A walking handle on a robot folds about a level pivot. This piece is the fixed half of that pivot.
- It sits in the middle of an upright aluminium plate, 9.53 thick, and must become one with it.
- The handle's two cheeks pass on either side, with inner faces 38.1 apart. They hold an 8 mm pin.
- The pin turns in two flanged bronze bushes, 12 outside, with flanges 2 thick and 16 across. They reach 6 into the piece, one from each end.
- A user may put 800 N on one grip, 73 to the side of the plate, which twists the pivot by 58 N m.
- The handle swings 75 degrees, by hand, a few times a day. It should not rattle sideways.
- Ten a year.

The twist decides the length: the further apart the bushes, the less each carries. Between cheeks 38.1 apart, two 2 mm flanges leave 34.1. I take 33.7, so the handle has 0.4 of side play and turns freely. The middles of the bushes' seats are then 27.7 apart, and 58 N m loads each with about 2.1 kN.

The piece is sawn from 22.2 mm round bar in 6061-T6, which welds to the aluminium plate and leaves a 5 mm wall round the bushes. It also gives their 16 mm flanges a full seat.

Welding pulls a bore out of round. So the 12 mm hole is drilled and reamed right through after the hub is welded into the plate, and both bushes share one true axis.

The part in CadQuery (millimetres):

```python
"""Handle hub."""

import cadquery as cq

LEVER_TUBE = 38.1
BUSH = (12, 8)
BUSH_FLANGE = (16, 2)
HUB_D = 22.225
HUB_LENGTH = LEVER_TUBE - 2 * BUSH_FLANGE[1] - 0.4

result = cq.Workplane("XY").circle(HUB_D / 2).circle(BUSH[0] / 2).extrude(HUB_LENGTH)
```
